Between a servo motor's two end shields sits the housing, which holds the stator and sheds its heat into 40 °C air without a fan. It is 117 mm long. Measured from its front end, the steel stator, 100.1 across and 50 long, has its front face at 40. A lug on it, 4 wide and 1.2 high at 320 degrees, sets its angle. Peak torque is 13 Nm.

Both shields are 116 square and enter with 105 h7 spigots, 6 long, each with an O-ring. M5 screws on an 88 square reach up to 14 deep at each end, and a 3 mm dowel at x 21, y −54.5 sets each shield's angle. Two brake leads in flat sleeving, 5.6 × 1.7, must pass the stator at 100 degrees. The yearly need is 3,000.

Everything outside the bores runs the full length, so I extrude it in 6063-T6 and saw it off. The die gives 2 mm cooling ribs out to the 116 envelope, solid corners for the M5 threads, a groove for the stator's lug and a 6 mm duct for the leads. Duct and groove end at radius 51.8, inside the 52.5 of the spigot recesses, so both O-rings meet an unbroken wall.

The bore is 98 at the front and opens to 100 at 40 mm, which leaves a shoulder for the stator. Aluminium outgrows steel by about 0.00115 mm per degree here, so the 0.1 of interference is gone after 87 K. The seat is therefore bonded as well as shrunk; 13 Nm shears it with only 0.02 MPa.

Recesses, 6.5 deep, leave the spigots 0.5 free at their ends, so that the faces meet. The dowel holes lie in line and off the middle, and the housing fits only one way round.

The part in CadQuery (millimetres):

```python
"""Housing."""

from math import radians, tan
import cadquery as cq

BODY, BODY_CORNER = 116, 9
HOUSING_AT = 50
HOUSING_L = 117
SCREW_SQUARE = 88
DOWEL = (21, -54.5)  # in line at both ends and off the middle: they clock the shields, and the housing fits one way only
DOWEL_D = 3
DOWEL_IN = 5
SPIGOT_D = 105
SPIGOT_L = 6
LEAD_IN = 0.5
PITCH = {3: 0.5, 4: 0.7, 5: 0.8, 6: 1.0}
TUBE_D, TUBE_BORE = 112, 98
FINS, FIN_T, FIN_ROOT = (15.3, 24, 33), 2, 0.8
BAND_W = 50  # flat on top; the same below
CORNER_FLOOR, CORNER_ROOT, CORNER_LIP = 49, 43.6, 46.8
DUCT_W, DUCT_TOP, DUCT_ANGLE = 6, 51.8, 100  # way of the brake leads
SHIELD_THREAD = 16
STACK_AT = 90
STATOR_D = 100
STATOR_LUG, LUG_ANGLE, LUG_PLAY = (4, 1.2), 320, 0.4  # it clocks the stator as it goes in; the epoxy fills its play


def lean(length, angle):
    return length * tan(radians(angle))


def corners(width):
    return [(x * width / 2, y * width / 2) for x, y in ((1, 1), (-1, 1), (-1, -1), (1, -1))]


def turned(*points):
    """A solid of revolution about Z from half a lengthwise section through (r, z)."""
    return cq.Workplane("XZ").polyline(points).close().revolve(360, (0, 0), (0, 1))


def tap_depth(size, thread):
    return thread + 3 * PITCH[size]


def blind_hole(d, depth, thread=0):
    """A drilled hole down from z = 0, with its point; with thread, tapped to size d that deep."""
    core = (d - PITCH[d]) / 2 if thread else d / 2
    mouth = [(d / 2, 0), (d / 2, -thread), (core, -thread)] if thread else [(core, 0)]
    return turned((0, 0), *mouth, (core, -depth), (0, -depth - lean(core, 20)))


def tapped(size, thread):
    return blind_hole(size, tap_depth(size, thread), thread)


def groove(width, angle, radius):
    """A lengthwise groove in the wall of the bore, from the axis out to DUCT_TOP."""
    return (
        cq.Workplane("XY")
        .box(DUCT_TOP, width, HOUSING_L, centered=(False, True, False))
        .edges("|Z and >X")
        .fillet(radius)
        .rotate((0, 0, 0), (0, 0, 1), angle)
    )


def housing_profile():
    """The extruded section: tube, fins, two flat bands, solid corners, the duct and the groove for the stator's lug."""
    a, b = BODY / 2, BODY / 2 - BODY_CORNER
    profile = (
        cq.Workplane("XY")
        .circle(TUBE_D / 2)
        .extrude(HOUSING_L)
        .union(
            cq.Workplane("XY")
            .pushPoints([(0, side * y) for y in FINS for side in (1, -1)])
            .rect(BODY, FIN_T)
            .extrude(HOUSING_L)
        )
        .union(
            cq.Workplane("XY")
            .pushPoints([(FINS[-1], 0), (-FINS[-1], 0)])
            .rect(FIN_T, BODY)
            .extrude(HOUSING_L)
        )
        .union(cq.Workplane("XY").rect(BAND_W, BODY).extrude(HOUSING_L))
        .union(cq.Workplane("XY").rect(2 * CORNER_FLOOR, 2 * CORNER_FLOOR).extrude(HOUSING_L))
    )
    corner = (
        cq.Workplane("XY")
        .polyline([(CORNER_FLOOR, CORNER_ROOT), (a, CORNER_LIP), (a, b), (b, a), (CORNER_LIP, a), (CORNER_ROOT, CORNER_FLOOR)])
        .close()
        .extrude(HOUSING_L)
    )
    for angle in (0, 90, 180, 270):
        profile = profile.union(corner.rotate((0, 0, 0), (0, 0, 1), angle))

    # every lengthwise edge is rounded but those of the body's cut corners
    return (
        profile.edges("|Z")
        .filter(lambda e: 1 < abs(e.Center().x * e.Center().y) < a * b - 1)
        .fillet(FIN_ROOT)
        .cut(groove(DUCT_W, DUCT_ANGLE, FIN_ROOT))
        .cut(groove(STATOR_LUG[0] + LUG_PLAY, LUG_ANGLE, 0.5))
    )


def housing_mouth(face, way, bore):
    """The recess for a shield's spigot, from the end face inward to the bore."""
    r, depth = SPIGOT_D / 2, SPIGOT_L + 0.5
    return [(x, face + way * z) for x, z in ((r + LEAD_IN, 0), (r, 2 * LEAD_IN), (r, depth), (bore / 2 + LEAD_IN, depth), (bore / 2, depth + 2 * LEAD_IN))]


shoulder = STACK_AT - HOUSING_AT
housing = housing_profile().cut(
    turned((0, 0), *housing_mouth(0, 1, TUBE_BORE), (TUBE_BORE / 2, shoulder), (STATOR_D / 2, shoulder),
           *housing_mouth(HOUSING_L, -1, STATOR_D)[::-1], (0, HOUSING_L))
)

screw_hole = tapped(5, SHIELD_THREAD)
dowel_hole = blind_hole(DOWEL_D, DOWEL_IN + 1.5)
for hole, places in ((screw_hole, corners(SCREW_SQUARE)), (dowel_hole, [DOWEL])):
    for x, y in places:
        housing = housing.cut(hole.translate((x, y, HOUSING_L)))
        housing = housing.cut(hole.mirror("XY").translate((x, y, 0)))

result = housing
```
